A junction box on a robot's hand is built from a folded channel that is open at both ends, and each end has to be closed against dust to IP54. The channel is 2 mm steel, 110 mm wide and 50 mm deep outside, with 4 mm outer radii along its two lower edges. It is 172 mm long, and the finished box should be 176 mm. A flat lid seats on the upper edges of all four walls, and a frame for its gasket is welded round the box just below them: it is 4 mm thick, lies 2 mm below the edges and slides on from above with 0.1 mm of play on each side. No cable passes here. Each robot has two such ends, 600 a year in all.

The channel lacks 4 mm of the finished length, so each end is a 2 mm sheet that butts against the channel instead of fitting inside it. The sheet covers the channel's edges, so the seam lies flush on the outside, where a seal weld is easy to lay and to inspect, and the inside stays free for wiring. The gasket's frame has only 0.1 mm to pass the bead, so the top 6 mm of each upright seam is ground flush before the frame goes on.

I use S235, the same as the channel, and cut it flat by laser. The outline is the channel's own: 110 × 50 mm, with 4 mm radii on the two lower corners. With square corners there, the sheet would stick out past the bends and the bead would have to cross a step.

The upper edge is straight and level with the channel's walls, so the lid seats all round and squeezes its gasket evenly. There are no holes, so nothing else needs sealing. The piece is small enough for the tumbler.

The part in FreeCAD (millimetres):

```python
"""Hand box end."""

import FreeCAD as App
import Part
from FreeCAD import Vector

BOX_SHEET = 2
HAND_BOX = (176, 110, 50)

length, width, depth = HAND_BOX
# Across the bends
across = width

wall = Part.makeBox(across, depth, BOX_SHEET, Vector(-across / 2, 0, 0))
corners = [e for e in wall.Edges
           if abs(e.CenterOfMass.y) < 0.01 and abs(e.CenterOfMass.z - BOX_SHEET / 2) < 0.01]
wall = wall.makeFillet(2 * BOX_SHEET, corners)

result = wall
Part.show(result)
```
